This is the first length of suction hose behind a pool cleaner that weighs only about 1.2 N under water, so a stiff hose would lever it off the floor. One end pushes onto a spigot that narrows from 39.4 to 37.4 mm across over 30 mm, and the other end has to be that same taper, to take the next length. Sixteen equal lengths, joined, should reach at least 5 m, and none may be longer than 450 mm.

A ring-shaped weight, 43.2 mm inside with a small lip of 42.4 mm, must slide along it by hand and click into place. Inside flow 3.8 m³/h of water, at 0.3 bar of suction and about 0.5 bar at the peaks, and the hose mustn't flatten. It lies in sun and chlorinated water. The cleaner sells 30,000 a year, with one of these first lengths each.

Suppleness and roundness pull against each other in a plain pipe, but ring folds give both. They are 4.5 mm deep in a wall of only 0.9 mm, with 54 of them at a pitch of 6.2 mm. The bore stays 32.2 mm, so the water moves at 1.3 m/s.

LDPE is soft enough to bend and is blow moulded in one shot, straight, with both ends formed in the same mould and then trimmed. Plain LDPE turns brittle in the sun, so the grade must be a UV-stabilised one. The length is 397 mm. Less the 30 mm that each joint overlaps, sixteen make about 5.9 m.

The cuff is 0.4 mm smaller in radius than the spigot all along its taper. It stretches by 2% and holds by friction. The other end repeats the spigot's taper. Both ends are 1.1 mm thick.

The folds' crests are 43 mm across, just inside the weight's bore, and its lip drops 0.3 mm into the groove between two of them. Stiffness and collapse under suction still need a test in water.

The model, in CadQuery:

```python
"""Hose. The leading section: a cuff, ring corrugations, and the male end for the next section. It runs up z from the cuff's mouth, which lies at z = 462, not at the origin."""

import cadquery as cq

HOSE_S, HOSE_TAPER_R, HOSE_TAPER_L, CUFF_WALL, CUFF_GRIP = 462, (19.7, 18.7), 30, 1.1, 0.4
CREST_R, HOSE_PITCH, HOSE_RINGS = 21.5, 6.2, 54
ROOT_R, HOSE_WALL = 17, 0.9  # deep folds keep the hose supple, so that it doesn't lever the cleaner off its foot, and round under suction


def hose_rows(wall=0):
    """Places along the hose and its radius there, outside; with a wall, inside."""
    thicker = (CUFF_WALL - HOSE_WALL) * bool(wall)  # the plain ends are stretched less than the folds
    cuff = [radius - CUFF_GRIP + CUFF_WALL - thicker for radius in HOSE_TAPER_R]
    first, run_out = HOSE_S + HOSE_TAPER_L + 1, HOSE_TAPER_R[0] + 0.2
    rows = [(HOSE_S, cuff[0]), (first - 1, cuff[1])]
    for k in range(HOSE_RINGS):
        middle, shift = first + (k + 0.5) * HOSE_PITCH, 0.8 * wall
        rows += [(middle - 2.3 + shift, ROOT_R if k else run_out), (middle - 1.25 + shift, CREST_R), (middle + 1.25 - shift, CREST_R), (middle + 2.3 - shift, ROOT_R if k < HOSE_RINGS - 1 else run_out)]
    last = first + HOSE_RINGS * HOSE_PITCH + 1
    rows += [(last, HOSE_TAPER_R[0] - thicker), (last + HOSE_TAPER_L, HOSE_TAPER_R[1] - thicker)]
    return [(place, radius - wall) for place, radius in rows]


hose = (
    cq.Workplane("XZ")
    .polyline([(radius, place) for place, radius in hose_rows() + hose_rows(HOSE_WALL)[::-1]])
    .close()
    .revolve(360, (0, 0, 0), (0, 1, 0))
)

result = hose
```
